A soft lithium battery, 180 x 52 mm, hangs under a small camera aircraft and needs protection from stones on its lower face, which is only 3.5 mm above the bench when the landing gear is off. Two straps, 2 mm thick, pass below this protection and hold it to the battery, and it must also keep the battery from sliding out lengthwise: upright cross ties, whose near faces lie 104.25 mm fore and aft of the battery's centre and whose lower edges are 2.5 mm above the bench, can take that push. Beside the ties, leg holders leave 23 mm free on each side of the centreline, and 2,000 pieces a year are required.

Only 3.5 − 2 = 1.5 mm is left for the guard and the clearance under the straps, so the guard has to be a thin hard sheet. I use phenolic laminate 1 mm thick, which leaves 0.5 mm between the straps and the bench. It does not conduct, so a damaged pack cannot short through it. The profile is simply routed from sheet.

Over the battery it has the full 52 mm width. Beyond each end it runs on and narrows to 36 mm, which leaves 5 mm to the leg holders on each side. The overall length is 207 mm, so each end stops 0.75 mm short of its cross tie. That lets the battery go in easily, and a sliding pack is caught by the ties after less than a millimetre from its middle position.

All corners are rounded, so they do not cut into the pack's soft skin. The guard has no holes; it is taped to the pack and held by the straps.

The part in FreeCAD (millimetres):

```python
"""Battery guard. Taped under the soft pack and held with it by the straps"""

import FreeCAD as App
import Part
from FreeCAD import Vector

PLATE_T = 1.5
STRUT_PITCH = 210
PACK = (52, 180, 23)
PACK_GUARD_T, PACK_GUARD_END, PACK_GUARD_PLAY = 1, 36, 0.75  # its ends stop on the two cross ties

end = (STRUT_PITCH - PLATE_T) / 2 - PACK_GUARD_PLAY
corner = [(PACK[0] / 2, PACK[1] / 2, 5), (PACK_GUARD_END / 2, end, 3)]  # x, y, radius
side = [Vector(x, -y, 0) for x, y, r in reversed(corner)] + [Vector(x, y, 0) for x, y, r in corner]
points = side + [Vector(-p.x, p.y, 0) for p in reversed(side)]
guard = Part.Face(Part.makePolygon(points + points[:1])).extrude(Vector(0, 0, PACK_GUARD_T))

for x, y, radius in corner:
    edges = [
        e for e in guard.Edges
        if abs(abs(e.CenterOfMass.x) - x) < 1e-4 and abs(abs(e.CenterOfMass.y) - y) < 1e-4
    ]
    guard = guard.makeFillet(radius, edges)

result = guard
Part.show(result)
```
